At the hub of a tethered cleaning drone, round arm tubes of 25.4 mm lie between flat plates whose faces are 17 mm above and below each tube's axis. Design the piece that fills the space on one side of a tube; an identical piece faces it across the tube. Measured from the middle of the joint, the plates have 4.5 mm holes at ±34 mm along the tube and ±17 mm across it. At the middle, either a 4 mm pin passes through or a screw head 5.5 mm wide and 3 mm high stands out of the plate. When the emergency parachutes open, a tube can bring 270 N m of bending, and the plates must work together as the flanges of one beam. It is used outdoors and wet; 192 are needed a year.

The tube's bending has to reach the plates without the joint leaning over. I use one long block, 76 × 44 mm, instead of separate short clamps, which could tip between the plates like loose spacers. Over the 68 mm between bolt pairs, 270 N m becomes 4 kN, or 2 kN a bolt.

The block is milled from 6061-T6. A half-round seat of 25.4 mm runs its full length. The split face stops 0.5 mm short of the tube's axis, so two blocks leave a 1 mm gap and the bolts squeeze the tube instead of closing metal on metal.

Above the tube, 4.3 mm of metal remains. A single 7 mm hole through the middle passes the pin or swallows the 3 mm screw head without letting it touch the tube. One shape therefore serves every position. Outline, seat and holes are cut from the split face, and the block is then faced to height.

CAD program (FreeCAD, mm):

```python
"""Hub clamp. Long, so that the hub's plates carry the bending of the inner arms as flanges. Its middle hole passes a pin, or takes a screw's head."""

import math
import FreeCAD as App
import Part
from FreeCAD import Vector

TUBE_D = 25.4
CLAMP_H = 17
CLAMP_W = 44
CLAMP_GAP = 1
BOLT_Y = 17
NODE_CLAMPS = (36, 104)
HUB_CLAMP_L = NODE_CLAMPS[1] - NODE_CLAMPS[0] + 8
TUBE_PIN_AT = sum(NODE_CLAMPS) / 2
M4_CLEAR = 4.5
HEAD_CLEAR = 7


def polar(r, angle):
    return r * math.cos(math.radians(angle)), r * math.sin(math.radians(angle))


def turned(x, y, angle):
    c, s = polar(1, angle)
    return x * c - y * s, x * s + y * c


def bolt_pairs(stations, angles=(0,)):
    """The bolt holes of clamps at these distances, on arms at these angles."""
    return [turned(x, y, a) for a in angles for x in stations for y in (-BOLT_Y, BOLT_Y)]


HUB_CLAMP_BOLTS = bolt_pairs([x - TUBE_PIN_AT for x in NODE_CLAMPS])


def round_bar(d, z0, z1, at=(0, 0)):
    return Part.makeCylinder(d / 2, z1 - z0, Vector(at[0], at[1], z0))


def slab(length, width, z0, z1, r):
    box = Part.makeBox(length, width, z1 - z0, Vector(-length / 2, -width / 2, z0))
    upright = [e for e in box.Edges if e.BoundBox.ZLength > (z1 - z0) / 2]
    return box.makeFillet(r, upright)


part = slab(HUB_CLAMP_L, CLAMP_W, CLAMP_GAP / 2, CLAMP_H, 2)

tube = round_bar(TUBE_D, -HUB_CLAMP_L, HUB_CLAMP_L)
tube.rotate(Vector(0, 0, 0), Vector(0, 1, 0), 90)
part = part.cut(tube)

for at in HUB_CLAMP_BOLTS:
    part = part.cut(round_bar(M4_CLEAR, 0, CLAMP_H, at))
part = part.cut(round_bar(HEAD_CLEAR, 0, CLAMP_H))

result = part.removeSplitter()
Part.show(result)
```
